An 11.9 kg battery pack, 290 long, 150 wide and 140 mm high, hangs under a robot's chassis floor and must come out downwards. Its top and bottom edges are rounded to 4 mm. With the pack's centre as datum in plan, the floor has four M5 threads at ±66 mm along and ±91 mm across. The pack's top lies 5.5 mm below the floor, against a foam pad. The part must pass an opening in the skin that reaches 103 mm to either side, 153 mm to the front and 217 mm to the rear. A plug 32 mm across leaves the pack's rear end, 96.5 mm above its underside. Drops off kerbs reach 5 g. Spray may get in. 150 are needed yearly.

A sling of folded sheet holds the pack from below with four screws. In section it is a hat: a floor, two walls 0.5 mm clear of the pack on each side, and 24 mm flanges that end 101.5 mm out, inside the 103 mm opening.

At 5 g the pack pulls with 584 N, or 292 N on each flange, 13.5 mm from the wall to the screws. If only 40 mm of flange works round each screw, 2 mm sheet sees 74 MPa, against a yield of about 190. 5052-H32 bends at an inside radius of 2 mm and stands spray.

The walls are 220 mm long, less than the pack. A tongue 100 mm wide runs on beneath it and turns up 30 mm at each end, 2 mm from the pack, to stop it sliding. The rear tab stays well below the plug.

All of it is one laser-cut blank with six bends.

CAD program (build123d, mm):

```python
"""Battery cradle, where it hangs in the robot: x points to the rear, z up.

The origin lies on the ground. The pack's centre is at x = 66, y = 0, and the underside of the chassis floor at z = 262.
"""

from build123d import *

TRAY_Z = 262
BATTERY_X = 66
BATTERY_SIZE = (290, 150, 140)
PAD_GAP = 5.5
CRADLE_T, CRADLE_FLANGE = 2, 24
CRADLE_HALF, CRADLE_Z = BATTERY_SIZE[1] / 2 + 0.5 + CRADLE_T, TRAY_Z - PAD_GAP - BATTERY_SIZE[2] - CRADLE_T
CRADLE_L, CRADLE_TAB = 220, (100, 30)
CRADLE_SCREWS = [(BATTERY_X + x, y) for x in (-66, 66) for y in (-91, 91)]
CUT = Mode.SUBTRACT
Z = Vector(0, 0, 1)
CLEAR = {3: 3.4, 4: 4.5, 5: 5.5, 6: 6.6, 8: 9}


def shifted(points, to):
    return [(to[0] + x, to[1] + y) for x, y in points]


def rod(d, z0, z1, at=((0, 0),), mode=Mode.ADD, on=Plane.XY):
    with Locations(*(on * Pos(x, y, (z0 + z1) / 2) for x, y in at)):
        Cylinder(d / 2, abs(z1 - z0), mode=mode)


def holes(d, z0, z1, at=((0, 0),), on=Plane.XY):
    rod(d, z0, z1, at, CUT, on)


def polygon(points, on=Plane.XY):
    """A sketch through the points; a third number rounds that corner."""
    flat = [p[:2] for p in points]
    if sum(a[0] * b[1] - b[0] * a[1] for a, b in zip(flat, flat[1:] + flat[:1])) < 0:
        flat.reverse()
    with BuildSketch(on) as sketch:
        Polygon(*flat, align=None)
        for x, y, radius in (p for p in points if len(p) == 3):
            fillet(sketch.vertices().sort_by_distance((x, y, 0))[0], radius)
    return sketch.sketch


def folded(line, t, on):
    """Section of a sheet folded square along a line, which is its right-hand face; inside radius t."""
    line = [Vector(p) for p in line]
    left = [Z.cross((b - a).normalized()) * t for a, b in zip(line, line[1:])]
    face, back = [tuple(line[0])[:2]], [tuple(line[0] + left[0])[:2]]
    for p, a, b in zip(line[1:], left, left[1:]):
        turns_left = a.cross(b).Z > 0
        face.append((p.X, p.Y, 2 * t if turns_left else t))
        back.append((*tuple(p + a + b)[:2], t if turns_left else 2 * t))
    return polygon([*face, tuple(line[-1])[:2], tuple(line[-1] + left[-1])[:2], *back[::-1]], on)


half, length, lip = CRADLE_HALF, BATTERY_SIZE[0] / 2 + 2 + CRADLE_T, CRADLE_HALF + CRADLE_FLANGE
with BuildPart() as cradle:
    across = [(-lip, TRAY_Z - CRADLE_T), (-half, TRAY_Z - CRADLE_T), (-half, CRADLE_Z), (half, CRADLE_Z), (half, TRAY_Z - CRADLE_T), (lip, TRAY_Z - CRADLE_T)]
    extrude(folded(across, CRADLE_T, Plane.YZ.offset(BATTERY_X)), CRADLE_L / 2, both=True)
    along = [(-length, CRADLE_Z + CRADLE_TAB[1]), (-length, CRADLE_Z), (length, CRADLE_Z), (length, CRADLE_Z + CRADLE_TAB[1])]
    extrude(folded(shifted(along, (BATTERY_X, 0)), CRADLE_T, Plane.XZ), CRADLE_TAB[0] / 2, both=True)
    holes(CLEAR[5], TRAY_Z - CRADLE_T, TRAY_Z, CRADLE_SCREWS)

result = cradle.part
```
